Design the end plate of the robot arm, where tools bolt on to ISO 9409-1-50-4-M6. Distances run back from the tool face.

- The arm's last body is 87 mm across and its face lies at 21.2 mm. A centring bore of 80 mm ends at 22.7 mm, where there are six M3 threads at radius 36.75 mm (30° and every 60°) and a 3 mm dowel hole at 15°. Inside, the body is open to 67 mm.
- A clear light ring, 80.4 mm inside, 87 mm outside and 5 mm thick, shows between body and plate from 15.9 to 20.9 mm. LEDs inside the body must shine into it at six places, 60° apart.
- A round circuit board, 62 mm across, hangs behind the plate on three M3 pillars at radius 26 mm, at 90°, 200° and 340°.

The last joint can turn the plate with 54 N m, or 85 N m when its brake catches at speed, and a 4 kg tool hangs up to 162 mm out. 1,000 a year.

The standard fixes the front: a 63 mm boss, a 31.5 mm recess 6 mm deep, four M6 and a 6 mm dowel hole. The rest joins that to the body.

Behind the boss is a disc 87 mm across, flush with the arm. From its back a ring, 80 mm outside and 67 mm inside, reaches into the body's bore and centres the plate. The light ring sits round it, and six 4 mm holes let the light through.

Six M3 screws pass through disc and ring, with their heads sunk 3.7 mm so that a tool that reaches back round the boss can't touch them. At about 2 kN each and friction 0.15 they hold 6 × 2,000 × 0.15 × 0.03675 = 66 N m, more than the drive's 54 N m. The dowel fixes the angle and takes the rest when the brake catches: 19 N m / 36.75 mm = 520 N.

The plate is 15.9 mm thick at the M6 threads, so they can be 10 mm deep and still end blind. Nearly everything is round, so the plate is turned from bar, then drilled.

CAD program (CadQuery, mm):

```python
"""Tool flange. z runs toward the tool, from the axis of the last joint but one; the tool face, from which the brief measures back, lies at z = 113.2."""

import math
import cadquery as cq

TOOL_FACE = 113.2
SLIP = 0.02
EDGE = 0.4

END_R = 43.5
END_BORE_R = 33.5
END_Z = 92
LIGHT_GAP = 5.3
LIGHT_SEAT_R = 40
LIGHT_ANGLES = range(0, 360, 60)
END_PILOT = 1.5
END_SCREW_R, END_SCREW_ANGLES, END_PIN_ANGLE = 36.75, range(30, 360, 60), 15
ISO_BOSS_R, ISO_BOLT_R, ISO_RECESS_R, ISO_DEPTH = 31.5, 25, 15.75, 6  # ISO 9409-1-50-4-M6
IO_PILLAR_R = 26
IO_ANGLES = (90, 200, 340)


def slope(degrees):
    return math.tan(math.radians(degrees))


def polar(r, angle, z=0):
    return (r * math.cos(math.radians(angle)), r * math.sin(math.radians(angle)), z)


def eased(*points):
    """An (r, z) outline, counter-clockwise, with its square outside corners chamfered; a third number gives that corner's own chamfer."""
    out = []
    for before, corner, after in zip(points[-1:] + points[:-1], points, points[1:] + points[:1]):
        here, size = cq.Vector(corner[:2]), corner[2] if len(corner) > 2 else EDGE
        come, go = (here - cq.Vector(before[:2])).normalized(), (cq.Vector(after[:2]) - here).normalized()
        out += [here - come * size, here + go * size] if size and come.cross(go).z > 0.99 else [here]
    return [(round(p.x, 4), round(p.y, 4)) for p in out]


def turned(points):
    """The solid that an (r, z) outline makes about the z axis."""
    return cq.Workplane("XZ").polyline(points).close().revolve(360, (0, 0, 0), (0, 1, 0))


PITCH = {3: 0.5, 6: 1}


def blind_hole(d, depth, core_d, drilled):
    """A cutter with its mouth at the origin, running down to a drill point."""
    r, core = d / 2, core_d / 2
    return turned([(0, 0), (0, -drilled - core * slope(20)), (core, -drilled), (core, -depth), (r, -depth), (r, 0)])


def tapped(d, depth):
    return blind_hole(d, depth, d - PITCH[d], depth + 3 * PITCH[d])


def reamed(d, depth):
    return blind_hole(d, depth, d - 0.2, depth + 1)


def flipped(cutter):
    return cutter.rotate((0, 0, 0), (1, 0, 0), 180)


FLANGE_BACK, FLANGE_STEP = END_Z + LIGHT_GAP, TOOL_FACE - ISO_DEPTH
TOOL_OUTLINE = eased((0, FLANGE_BACK, 0), (END_BORE_R, FLANGE_BACK), (END_BORE_R, END_Z - END_PILOT), (LIGHT_SEAT_R - SLIP, END_Z - END_PILOT), (LIGHT_SEAT_R - SLIP, FLANGE_BACK),
                     (END_R, FLANGE_BACK, 0.2), (END_R, FLANGE_STEP, 2), (ISO_BOSS_R - 0.01, FLANGE_STEP), (ISO_BOSS_R - 0.01, TOOL_FACE), (ISO_RECESS_R, TOOL_FACE),
                     (ISO_RECESS_R, FLANGE_STEP), (0, FLANGE_STEP, 0))

flange = turned(TOOL_OUTLINE)

# tool screws
for angle in range(45, 360, 90):
    flange = flange.cut(tapped(6, 10).translate(polar(ISO_BOLT_R, angle, TOOL_FACE)))

# dowel
flange = flange.cut(reamed(6, ISO_DEPTH).translate(polar(ISO_BOLT_R, 0, TOOL_FACE)))

# flange screws
flange = (
    flange.copyWorkplane(cq.Workplane("XY", origin=(0, 0, FLANGE_STEP)))
    .pushPoints([polar(END_SCREW_R, angle) for angle in END_SCREW_ANGLES])
    .cboreHole(3.4, 6, 3.7)
)

# the body's dowel
flange = flange.cut(flipped(reamed(3, 3.5)).translate(polar(END_SCREW_R, END_PIN_ANGLE, END_Z - END_PILOT)))

# board pillars
for angle in IO_ANGLES:
    flange = flange.cut(flipped(tapped(3, 6)).translate(polar(IO_PILLAR_R, angle, FLANGE_BACK)))

# light ways
light_way = (
    cq.Workplane("YZ", origin=(END_BORE_R - 0.5, 0, END_Z + 2))
    .circle(4 / 2)
    .extrude(LIGHT_SEAT_R - END_BORE_R + 1)
)
for angle in LIGHT_ANGLES:
    flange = flange.cut(light_way.rotate((0, 0, 0), (0, 0, 1), angle))

result = flange
```
